A small classroom robot needs a roof that ties its uprights together, keeps the battery down and serves as the handhold for carrying.

Positions are from the midpoint of the wheel axle, y to the rear.
- Two wooden posts, 12 × 15 mm in plan, centred at x ±54.3, y 36.2.
- A wooden front block, 37 × 8 mm in plan, centred at x 0, y -14.
- All three end 53 mm above the floor, with a pilot hole in the middle of each for a 2.5 mm wood screw with a 5 mm countersunk head.
- The battery holder's top is at 52.2 mm. It spans x -22 to 8 and y 30 to 88, and must not lift by more than 1 mm.
- Room: 142 mm between the tyres, and no higher than 65 mm above the floor.
- The whole robot, up to 450 g, hangs from this part when carried.
- The technician removes it for repairs.
- 1,500 a year.

The part has to span three supports and cover the battery, with only a few newtons on it. A flat sheet does that. I choose 3 mm plywood, cut on the router: it needs no tool of its own, and three screws share 4.4 N when the robot is carried.

The outline is a 124 mm disc centred 29 mm behind the axle. It covers the front block, both posts but for 0.1 mm at a corner, and nearly all of the holder, and stays 9 mm inside each tyre. A round edge also has no corners to catch a hand.

Three 2.7 mm holes clear the screws. Their 90° countersinks open to 5.6 mm, so a 5 mm head sits 0.3 mm below the surface. At the posts, 4.4 mm of wood remains between countersink and rim. All the work is on the upper face, so one setup drills, countersinks and cuts out the disc. The flat underside lies 0.8 mm above the holder and keeps it down.

The model, in build123d:

```python
"""Top deck: x and y are from the midpoint of the wheel axle, and z = 0 is the underside, 53 mm above the floor."""

from build123d import *

PLY = 3
DECK_D = 124
DECK_Y = 29
DECK_FRONT = -10
POST_X, POST_Y = 54.3, 36.2
BLOCK_T = 8
WOOD_HEAD_D = 5
WOOD_CLEAR_D = 2.7
HEAD_SINK = 0.3
SINK_D = WOOD_HEAD_D + 2 * HEAD_SINK
BLOCK_Y = DECK_FRONT - BLOCK_T / 2
DECK_SCREWS = [(POST_X, POST_Y), (-POST_X, POST_Y), (0, BLOCK_Y)]
UP = (Align.CENTER, Align.CENTER, Align.MIN)

with BuildPart() as deck:
    with Locations((0, DECK_Y)):
        Cylinder(DECK_D / 2, PLY, align=UP)
    with Locations(*[(x, y, PLY) for x, y in DECK_SCREWS]):
        CounterSinkHole(WOOD_CLEAR_D / 2, SINK_D / 2, counter_sink_angle=90)

result = deck.part
```
